Inside a vacuum interrupter, one contact stands still. This part carries it and brings its current out through the end cap. Datum: the interrupter's middle plane, distances outward along the axis.

- Contact cup: 6 mm floor with a 16 mm bore, its back at 24.5 mm. A support ring of the same bore lies inside it, from 9.5 to 18.5 mm. Both must be centred.
- End cap: 28 mm hole, outer face at 69 mm; the joint must hold vacuum.
- Terminal: a 60 mm disc, face at 85.5 mm, with three M6 screws on a 23.5 mm radius at 45, 135 and 270 degrees. They reach 12.5 mm past that face.
- A shield leaves 44 mm diameter free inside the cap.
- 630 A continuous, 20 kA for 4 s; 1,990 N of contact pressure.
- Everything is brazed in a vacuum furnace.
- 3,000 a year.

Oxygen-free copper is the choice: it conducts well and gives off little gas in the furnace or later in the vacuum. All faces are round, so it is turned from bar.

The shank is 22 mm, or 380 mm². That gives 1.7 A/mm² at 630 A, and about 60 K of heating in 4 s at 20 kA from room temperature, or nearly 80 K if the load has already warmed the stem to 90 °C. Brazing leaves the copper soft, but 1,990 N is only 5 MPa in the shank and 11 on the shoulder under the cup.

From the inside out, each step locates a neighbour. A spigot of 15.95 mm, 8 mm long, passes the cup's floor and enters the support ring by 2 mm. A 27.95 mm shoulder centres the end cap, and a 34 mm collar stops against the cap's outside, where the braze seals. Then comes a 58 mm flange, 12.5 mm thick, which gives the M6 screws about two diameters of thread and the terminal a broad face. That face is silvered, to keep the bolted joint's resistance low.

The model, in OpenSCAD:

```openscad
// Fixed stem. From the middle of the bottle.

$fn = 96;

RUN = 0.05;  // play in the cup's bore and the cap's hole, off this part's diameters
BOTTLE_MID = 50.5;
CERAMIC_L = 58;
SHIELD_T = 1;
SEAL_CUP_H = 10;
SEAL_CUP_HOLE = 14;
BOTTLE_HALF = SHIELD_T + CERAMIC_L + SEAL_CUP_H;
GAP = 9;
CONTACT_T = 4;
CUP_H = 16;
STEM_R = 11;
SPIGOT_R = 8;
SPIGOT_L = 6;
STEM_SEAT = GAP / 2 + CONTACT_T + CUP_H;
TERMINAL_R = 30;
FIXED_TERMINAL_X = 136;
TERMINAL_SCREWS = [for (a = [45, 135, 270]) polar(23.5, a)];

tip = STEM_SEAT - SPIGOT_L - 2;
flange = 2 * TERMINAL_R - 2;
end = FIXED_TERMINAL_X - BOTTLE_MID;
flange_z = BOTTLE_HALF + 4;
spigot_r = SPIGOT_R - RUN / 2;
collar_r = SEAL_CUP_HOLE - RUN / 2;
bevel = 0.8;
round_r = 2;
eps = 0.01;

function polar(radius, angle) = radius * [cos(angle), sin(angle)];

function arc(centre, r, from, to, steps = 16) =
    [for (i = [0:steps]) centre + polar(r, from + (to - from) * i / steps)];

// Radius and height, to be revolved about z.
module half_section() {
    polygon(concat(
        [
            [0, tip],
            [spigot_r - bevel, tip],
            [spigot_r, tip + bevel],
            [spigot_r, STEM_SEAT],
            [STEM_R, STEM_SEAT],
            [STEM_R, BOTTLE_HALF - 4],
            [collar_r - bevel, BOTTLE_HALF - 4],
            [collar_r, BOTTLE_HALF - 4 + bevel],
            [collar_r, BOTTLE_HALF],
            [17, BOTTLE_HALF],
            [17, flange_z]
        ],
        arc([flange / 2 - round_r, flange_z + round_r], round_r, -90, 0),
        arc([flange / 2 - round_r, end - round_r], round_r, 0, 90),
        [[0, end]]
    ));
}

difference() {
    rotate_extrude() half_section();

    for (p = TERMINAL_SCREWS)
        translate([p[0], p[1], flange_z - eps])
            cylinder(d = 6, h = end - flange_z + 2 * eps);
}
```
